Please design the barrel for an air cylinder that balances a lifting arm. The bore is 180 mm. Two end covers enter it by 12 mm each, with O-rings, and are drawn together by four 12 mm tie rods on a 150 mm square outside the barrel.

Inside are a piston 45 mm long with a polyurethane seal and a guide band, and a rod lock 130 mm long fixed to one cover. The piston travels 110 mm, and 5 mm more towards the other cover when the arm's end stop is squeezed. Keep at least 5 mm free at both ends.

The working pressure is 8 bar, and a safety valve opens at 9. The lock can press one cover onto the barrel with 20 kN. The piston moves slowly and must not stick, since a worker feels its friction in the hand.

Adding up what lies inside gives 12 + 12 + 45 + 130 + 110 = 309 mm. With 5 mm of overrun and 5 mm free at both ends it becomes 324. I make the barrel 330 mm long.

It is cylinder tube in aluminium 6061-T6, faced to length. The bore is honed and hard anodised, because the seal needs a smooth, hard surface to slide without sticking.

The wall is 5 mm. At 9 bar the hoop stress is 0.9 × 180 / (2 × 5) = 16 MPa, and the lock's 20 kN spread over 2,900 mm² adds 7 MPa in length. So strength is no concern. The outside comes to 190 mm and stays 5 mm clear of the tie rods. Both ends have a chamfer inside, 3 mm long at 18°, to lead the covers' O-rings and the piston's seal into the bore. One of 1 mm at 45° would give the same mouth of 182 mm, but it is too steep: its sharp inner edge can cut them, and a lead-in for seals should have 15 to 20°. The inner edge is rounded to a radius of 1 mm and must be smooth. The chamfer takes little over 3 mm of the 12 mm by which a cover enters, so its O-ring still has room on the full bore.

The model, in CadQuery:

```python
"""Barrel."""

import cadquery as cq

BORE, BARREL_D, BARREL_L = 180, 190, 330  # balances the rated load at 6.6 bar
LEAD_D, LEAD_L, LEAD_R = 182, 3, 1  # the seals' lead-in at both ends: mouth, length (which makes 18 degrees) and rounding of its inner edge
CHAMFER = 0.5


def make_barrel():
    section = (
        cq.Sketch()
        .polygon([
            (LEAD_D / 2, 0),
            (BARREL_D / 2 - CHAMFER, 0),
            (BARREL_D / 2, CHAMFER),
            (BARREL_D / 2, BARREL_L - CHAMFER),
            (BARREL_D / 2 - CHAMFER, BARREL_L),
            (LEAD_D / 2, BARREL_L),
            (BORE / 2, BARREL_L - LEAD_L),
            (BORE / 2, LEAD_L),
            (LEAD_D / 2, 0),
        ])
        .vertices("<X")
        .fillet(LEAD_R)
        .reset()
    )
    return cq.Workplane("XZ").placeSketch(section).revolve(360, (0, 0, 0), (0, 1, 0))


result = make_barrel()
```
